Please design the back half of a tin robot's head and torso, 50,000 a year, for dry rooms. Heights are from the floor; depths are from the seam.

The front half slides into yours. Outside it measures 62.0 mm across the torso, from 61.1 to 133.5 high, and 40.8 across the head, up to 177.1. From 84.1 to 93.1 high a belt stands 0.5 proud of its torso, with ramps 1 mm high, and runs right to the rim: 63.0 across. Its 0.25 mm rim must stop 0.3 behind the seam. At heights 143.5 and 162.5 its 3 mm wide tabs pass outward through your head walls, 0.55 behind the seam. At 76 and 104 its torso sides have openings of 3.4 high, from 3.2 to 5.6 forward.

A headband 4 wide, centred on the seam, sits on your rim: 42.0 inside, top at 177.7. A 2.6 square rod crosses on the seam at 120.5. The motor, 23 wide and reaching 16.5 back, comes in from below, and the leg's 3 mm tabs rise 12.5 either side, 19.7 back. Lifting the toy puts 2.2 N on the shell.

The hard part is closing two thin shells without a jig for every edge, so the rim does the guiding. It is drawn in 0.25 mm tinplate with a lip that flares out 0.3 mm and runs 1 mm past the seam. The lip leads the front half in. Behind it the wall steps inward by 0.6 mm over 1.7 mm, and this slope stops the other rim all round.

The lip's outside is 42.0 mm across the head, which is the headband's seat. Slots of 1.7 × 3.4 mm lie in the step, so the front half's tabs come out straight just behind the lip.

Four tabs of 3 mm run forward from the torso's lip. They stay straight while the halves close, and are then pushed through the openings and hooked round their edges from outside. Notches 2.7 mm high in the rim seat the rod. The floor opening is 24 mm wide and reaches 17 mm back, which leaves the motor 0.5 mm.

The part in CadQuery (millimetres):

```python
"""Rear shell. Built facing forward like the front shell, and turned round on the toy."""

from math import atan, cos, radians, sin, tan
import cadquery as cq

TIN = 0.25
TIN_BEND = 0.2
LAP = 0.3  # a front half lies this far inside its rear half
TAB_W, TAB_PLAY = 3, 0.4
SLOT_L, SLOT_W = TAB_W + TAB_PLAY, 0.6
SLIP = 0.05  # play of a piece that is slipped on and doesn't turn
TORSO_W, TORSO_D = 62.6, 42.6
WAIST_Z, NECK_Z = 60.8, 133.8
SHOULDER_R, WAIST_R = 11, 6
CHEST_ROUND = 10  # depth over which the walls turn into the chest
CHEST_SIDE, CHEST_TOP, CHEST_BOTTOM = 12, 11, 5  # and how far they draw in
HEAD_W, HEAD_D, CROWN_Z = 41.4, 34.4, 177.4
CROWN_R, TEMPLE_R, NECK_R = 40, 9, 1.2
FACE_ROUND, FACE_SIDE, FACE_TOP = 11, 6, 9  # as for the chest
FRONT_RIM, REAR_RIM = 0.3, -1
REAR_INSET, FLARE = LAP + TIN + SLIP, 0.3
STEP_Y, STEP_L = FRONT_RIM - SLIP, 1.7
BELT_Z, BELT_H, BELT_PROUD, BELT_RAMP, BELT_ROOT = 88.6, 9.4, 0.5, 1.2, -0.1
BELT_STEPS = [(-BELT_H / 2, BELT_ROOT), (BELT_RAMP - BELT_H / 2, BELT_PROUD), (BELT_H / 2 - BELT_RAMP, BELT_PROUD), (BELT_H / 2, BELT_ROOT)]
HEAD_TAB_Z = (143.5, 162.5)
TUCK_Z, TUCK_Y, TUCK_L, TUCK_ANGLE = (76, 104), 3.5, 1.6, 120  # the torso's tabs, behind the arms
HATCH_W, HATCH_D = 24, 34  # the motor's way into the torso
SHOULDER_Z = 120.5
SQUARE, SQUARE_CORNER = 2.6, 0.4  # of the shoulder rod
HIP_D = 39.6
HIP_R = 7
HIP_TAB_X = 12.5
HIP_WALL_Y = TIN / 2 - HIP_D / 2


def along(start, distance, angle):
    """The point at a distance and an angle from another."""
    return start[0] + distance * cos(radians(angle)), start[1] + distance * sin(radians(angle))


TURNS = range(0, 91, 15)  # sections of a drawn edge


def tab(z, path, width, t=TIN, radius=TIN / 2):
    """A tab at a height, folded along its path; radius is the inside radius of its bends."""
    middle = cq.Wire.makePolygon([cq.Vector(x, y, z) for x, y in path]).fillet(radius + t / 2)
    return cq.Workplane("XZ", origin=(path[0][0], path[0][1], z)).rect(t, width).sweep(cq.Workplane(obj=middle))


def front_plane(y):
    """Sketch plane in x and z at a depth y, facing forward."""
    return cq.Plane.named("XZ", (0, y, 0))


def outer_wire(sketch, y):
    """The outline of a sketch, placed at a depth y."""
    return sketch.reset().faces().val().moved(front_plane(y).location).outerWire()


def head_outline(inset, y, bottom, wall=0, turn=0):
    """Straight cheeks, round temples and an arched crown, where the walls have turned by an angle toward the face."""
    drawn_in = 1 - cos(radians(turn))
    side, top = (inset + wall + (size - wall) * drawn_in for size in (FACE_SIDE, FACE_TOP))
    outline = (
        cq.Sketch()
        .push([(0, CROWN_Z - top - CROWN_R + side)])
        .circle(CROWN_R - side)
        .reset()
        .push([(0, bottom + CROWN_Z / 2)])
        .rect(HEAD_W - 2 * side, CROWN_Z, mode="i")
        .reset()
        .vertices(">Y")
        .fillet(TEMPLE_R - side)
    )
    return outer_wire(outline, y - (FACE_ROUND - wall) * sin(radians(turn)))


def torso_outline(inset, wall, turn):
    """Section of the torso where its walls have turned by an angle toward the chest."""
    drawn_in = 1 - cos(radians(turn))
    side, top, bottom = (inset + wall + (size - wall) * drawn_in for size in (CHEST_SIDE, CHEST_TOP, CHEST_BOTTOM))
    shoulder_r, waist_r = ((radius - inset - wall) * (1 - drawn_in) + 2 * drawn_in for radius in (SHOULDER_R, WAIST_R))
    outline = (
        cq.Sketch()
        .push([(0, (WAIST_Z + bottom + NECK_Z - top) / 2)])
        .rect(TORSO_W - 2 * side, NECK_Z - WAIST_Z - top - bottom)
        .reset()
        .vertices(">Y")
        .fillet(shoulder_r)
        .reset()
        .vertices("<Y")
        .fillet(waist_r)
    )
    return outer_wire(outline, CHEST_ROUND - TORSO_D / 2 - (CHEST_ROUND - wall) * sin(radians(turn)))


def belt_outline(z, inset, wall, proud, rim):
    """Plan of the belt at a height, standing proud of the torso."""
    half, corner_y = TORSO_W / 2 - inset - CHEST_SIDE, CHEST_ROUND - TORSO_D / 2
    side, depth = CHEST_SIDE - wall + proud, CHEST_ROUND - wall + proud
    return (
        cq.Workplane("XY", origin=(0, 0, z))
        .moveTo(-half, corner_y - depth)
        .lineTo(half, corner_y - depth)
        .ellipseArc(side, depth, 270, 360)
        .lineTo(half + side, rim)
        .lineTo(-half - side, rim)
        .lineTo(-half - side, corner_y)
        .ellipseArc(side, depth, 180, 270)
        .close()
        .val()
    )


def drawn_form(outlines, length):
    """A solid rounded toward the front through its outlines, and straight for a length behind the first."""
    straight = cq.Solid.extrudeLinear(outlines[0], [], cq.Vector(0, length, 0))
    return cq.Workplane(obj=cq.Solid.makeLoft(outlines)).union(cq.Workplane(obj=straight))


def shell_form(inset, wall, rim):
    """Half of head and torso as a solid, facing forward; with a wall, the room inside it."""
    cheek_y, root_z = FACE_ROUND - HEAD_D / 2, NECK_Z - CHEST_TOP
    head = drawn_form([head_outline(inset, cheek_y, root_z, wall, turn) for turn in TURNS], rim - cheek_y)
    torso = drawn_form([torso_outline(inset, wall, turn) for turn in TURNS], rim - CHEST_ROUND + TORSO_D / 2)
    belt = cq.Solid.makeLoft([belt_outline(BELT_Z + z, inset, wall, proud, rim) for z, proud in BELT_STEPS], True)

    def at_neck(edge):
        """Whether an edge runs where head and torso meet."""
        middle = cq.Vertex.makeVertex(*edge.positionAt(0.5).toTuple())
        return all(middle.distance(part.val()) < 1e-3 for part in (head, torso))

    return (
        torso.union(head)
        .edges()
        .filter(at_neck)
        .fillet(NECK_R + inset + wall)
        .union(cq.Workplane(obj=belt))
    )


def trim(form, y):
    """What lies in front of a depth y."""
    return form.cut(cq.Workplane(front_plane(y)).rect(2 * TORSO_W, 3 * CROWN_Z).extrude(-TORSO_D))


def rear_form(wall, end):
    """The rear shell as a solid with its step and lip, running on straight to an end; with a wall, the room inside it."""
    mitre = wall * tan(atan(REAR_INSET / STEP_L) / 2)
    rows = [(REAR_INSET, mitre - STEP_Y - STEP_L), (0, mitre - STEP_Y), (-FLARE, -REAR_RIM), (-FLARE, end)]
    forms = {inset: shell_form(inset, wall, end + 1) for inset in (REAR_INSET, 0, -FLARE)}
    sections = []
    for inset, y in rows:
        plane = cq.Face.makePlane(4 * CROWN_Z, 4 * CROWN_Z, (0, y, 0), (0, -1, 0))
        sections.append(forms[inset].val().intersect(plane).Faces()[0].outerWire())
    return trim(forms[REAR_INSET], rows[0][1]).union(cq.Workplane(obj=cq.Solid.makeLoft(sections, True)))


def hatch_outline():
    """The motor's hatch; two hooked slots lead from it to the leg's tabs"""
    hook_x = HIP_TAB_X - SLOT_L / 2 - SLOT_W / 2
    hook_y = HIP_WALL_Y - SLOT_W / 2 + HIP_R / 2
    return (
        cq.Sketch()
        .rect(HATCH_W, HATCH_D)
        .push([(-HIP_TAB_X, HIP_WALL_Y), (HIP_TAB_X, HIP_WALL_Y)])
        .rect(SLOT_L, SLOT_W)
        .reset()
        .push([(-hook_x, hook_y), (hook_x, hook_y)])
        .rect(SLOT_W, HIP_R)
        .reset()
        .clean()
    )


def side_cutter(y, z, depth, height, corner):
    """A bar with rounded corners, right through both sides."""
    return cq.Workplane("XY").box(2 * TORSO_W, depth, height).edges("|X").fillet(corner).translate((0, y, z))


def rod_notch():
    """A square seat for the shoulder rod, open toward the rim, which keeps it from turning"""
    size = SQUARE + 2 * SLIP
    return side_cutter(size / 2, SHOULDER_Z, 2 * size, size, SQUARE_CORNER)


def shell(form, room, rim):
    """The drawn half, trimmed at its rim, open below for the motor and notched for the shoulder rod."""
    hatch = cq.Workplane("XY", origin=(0, 0, WAIST_Z - 1)).placeSketch(hatch_outline()).extrude(CHEST_BOTTOM + 1)
    return trim(form.cut(room), rim).cut(hatch).cut(rod_notch())


SEAM_SLOTS = [(-FRONT_RIM - STEP_L / 2, z) for z in HEAD_TAB_Z]


def tuck_path(side):
    """A tab of the torso's rear passes straight outside the front shell. From outside it is pushed through its opening and hooked round the edge."""
    root, hook = side * (TORSO_W / 2 + FLARE - TIN / 2), (side * (TORSO_W / 2 - LAP - TIN / 2), TUCK_Y)
    return [(root, -REAR_RIM), (root, TUCK_Y - FLARE), hook, along(hook, TUCK_L, 90 + side * TUCK_ANGLE)]


rear = shell(rear_form(0, 1 - REAR_RIM), rear_form(TIN, 2 - REAR_RIM), -REAR_RIM)
for y, z in SEAM_SLOTS:
    rear = rear.cut(side_cutter(y, z, STEP_L, SLOT_L, TIN_BEND))
for z in TUCK_Z:
    for side in (-1, 1):
        rear = rear.union(tab(z, tuck_path(side), TAB_W))

result = rear
```
